The back of a robot's nodding head needs a removable shell that closes it behind the nod axis. With that axis as datum, the front shell ends 0.2 mm ahead of it with an outline 232 mm wide, from 47 mm below to 270 mm above, and offers four posts with M4 threads, flush with the axis, 105 mm to each side at 7 mm below and 221 mm above. The head tips 15° both ways over a ball-shaped neck cover of 76 mm radius and over the torso's crest, which lies 69 mm below and 70 mm behind the axis, while leads inside reach 78 mm back; 40 are needed a year.

Tipping the face up swings the back of the head down, and that sets the shape. A square lower corner 97 mm behind the axis would dip to 70 mm below it and touch the crest. So the shell draws in toward the rear: by 84 mm at the bottom, 62 at the top and 58 at each side. It ends 97 mm behind the axis and keeps the leads clear.

Such a closed, rounded form with inner posts is printed in PA12 powder, then painted; 40 a year would not pay for a mould. The wall is 3 mm.

A sphere of 78.5 mm radius is cut from its underside, for an even 2.5 mm gap over the neck cover. Four 13 mm posts meet those of the front shell, while the edges stay 0.4 mm apart, so the screws clamp posts and not the visible seam. Bores of 8.5 mm sink the screw heads.

CAD program (CadQuery, mm):

```python
"""Head rear. The nod axis runs along x at y = 65, z = 1325; y points to the rear and z up."""

import math
import cadquery as cq

BODY_Y = 65  # the nod axis, behind the origin
PITCH_Z = 1325
WALL = 3
HEAD_W = 232
HEAD_BOTTOM = 1278
HEAD_TOP = 1595
HEAD_ARCS, HEAD_CORNERS = (260, 600), (27, 26)  # top, bottom
HEAD_REAR, HEAD_TAPER = 162, (58, 62, 84)  # how far sides, top and bottom draw in toward the rear
NECK_R = 76
NECK_GAP = 2.5
HEAD_POSTS = [(x, z) for x in (-105, 105) for z in (1318, 1546)]
METRIC = {3: (0.5, 2.5, 3.4), 4: (0.7, 3.3, 4.5), 5: (0.8, 4.2, 5.5), 6: (1, 5, 6.6), 8: (1.25, 6.8, 9), 10: (1.5, 8.5, 11)}


def sin(a):
    return math.sin(math.radians(a))


def cos(a):
    return math.cos(math.radians(a))


def steps(a, b, count):
    return [a + (b - a) * k / count for k in range(count + 1)]


def rods(d, start, end):
    """A cylinder toward the rear at each head post, from start to end behind the nod axis."""
    return (
        cq.Workplane("XZ", origin=(0, BODY_Y + start, 0))
        .pushPoints(HEAD_POSTS)
        .circle(d / 2)
        .extrude(start - end)
    )


def oval(angle, n):
    """A point of a unit superellipse."""
    k = (abs(cos(angle)) ** n + abs(sin(angle)) ** n) ** (1 / n)
    return cos(angle) / k, sin(angle) / k


POST_FLOOR = 4


def head_outline(y, wall=0, side=0, top=0, bottom=0):
    """The head from the front: straight sides, an arched top and chin, round corners."""
    half, round_off = HEAD_W / 2 - wall - side, min(side, 20) * 0.8
    arcs, corners = [], []
    for way, z, big, r in (
        (1, HEAD_TOP - wall - top, HEAD_ARCS[0] - wall, HEAD_CORNERS[0] - wall + round_off),
        (-1, HEAD_BOTTOM + wall + bottom, HEAD_ARCS[1] - wall, HEAD_CORNERS[1] - wall + round_off),
    ):
        a = math.degrees(math.asin((half - r) / (big - r)))
        centre = z - way * (big - (big - r) * cos(a))
        corner = [(half - r + r * sin(b), centre + way * r * cos(b)) for b in (a, (a + 90) / 2, 90)]
        arcs += [[corner[0], (0, z), (-corner[0][0], corner[0][1])], corner, [(-u, v) for u, v in corner]]
        corners.append(corner[-1][1])
    return cq.Wire.assembleEdges(
        [cq.Edge.makeThreePointArc(*[cq.Vector(u, y, v) for u, v in arc]) for arc in arcs]
        + [cq.Edge.makeLine(cq.Vector(x, y, corners[0]), cq.Vector(x, y, corners[1])) for x in (half, -half)]
    )


def head_rear_body(wall):
    sections = []
    for a in steps(0, 90, 9):
        draw = [1 - (1 - oval(a, 2.6)[1] ** n) ** (1 / n) for n in (3.6, 2.8, 2.2)]
        y = BODY_Y + 0.2 - bool(wall) + (HEAD_REAR - wall - BODY_Y + bool(wall)) * oval(a, 2.6)[1]
        sections.append(head_outline(y, wall, *[(size - wall) * k for size, k in zip(HEAD_TAPER, draw)]))
    return cq.Workplane(obj=cq.Solid.makeLoft(sections))


posts = rods(13, 0, 100).intersect(head_rear_body(WALL / 2))
neck = cq.Workplane("XY", origin=(0, BODY_Y, PITCH_Z)).sphere(NECK_R + NECK_GAP)

result = (
    head_rear_body(0)
    .cut(head_rear_body(WALL))
    .union(posts)
    .cut(rods(8.5, POST_FLOOR, 100))
    .cut(rods(METRIC[4][2], -1, POST_FLOOR))
    .cut(neck)
)
```
